Six hundred a year are needed of the piece that joins a gym machine's rear cross member to a floor rail, one at each end. The cross member is a tube 80 mm wide and 45 mm high, and it ends square, 8 mm short of the rail. The rail's inner face is 80 mm high, with 6 mm corner radii that leave 68 mm flat. Centred on the cross member, the rail has two M10 threads at ±57 mm, level with its axis. Each end passes down up to 2 kN. The screws are tightened from the cross member's side with a hexagon key, and the joint must come apart for transport.

The gap calls for a plate 8 mm thick, welded to the tube's end and screwed to the rail. It is laser cut from S235, tumbled to take off the burr, and coated with the cross member.

The screws sit either side of the tube. At ±57 mm their centres are 17 mm from its walls, so a 20 mm washer leaves 7 mm for the weld. Another 16 mm beyond each screw brings the plate to 146 mm long.

A height of 70 mm covers the rail's flat and stays 5 mm inside its outline at top and bottom. It also leaves 12.5 mm above and below the tube for a fillet weld. The holes are 11 mm, which gives the M10 screws 1 mm of play to square the frame. Each screw carries about 1 kN in shear. The corners are rounded to 8 mm.

The part in FreeCAD (millimetres):

```python
"""Rear end plate."""

import FreeCAD as App
import Part
from FreeCAD import Vector

PLATE = 8
PLATE_R = 8
M10_HOLE = 11
REAR_END_PLATE, REAR_END_BOLTS = (146, 70), [(57, 0), (-57, 0)]
size = REAR_END_PLATE
thickness = PLATE
bolts = REAR_END_BOLTS
hole = M10_HOLE
corner = PLATE_R

length, width = size
plate = Part.makeBox(length, width, thickness, Vector(-length / 2, -width / 2, 0))
upright = [
    e for e in plate.Edges
    if abs(e.Vertexes[0].Z - e.Vertexes[1].Z) > thickness / 2
]
plate = plate.makeFillet(corner, upright)

holes = [
    Part.makeCylinder(hole / 2, thickness + 2, Vector(x, y, -1))
    for x, y in bolts
]
result = plate.cut(holes)

Part.show(result)
```
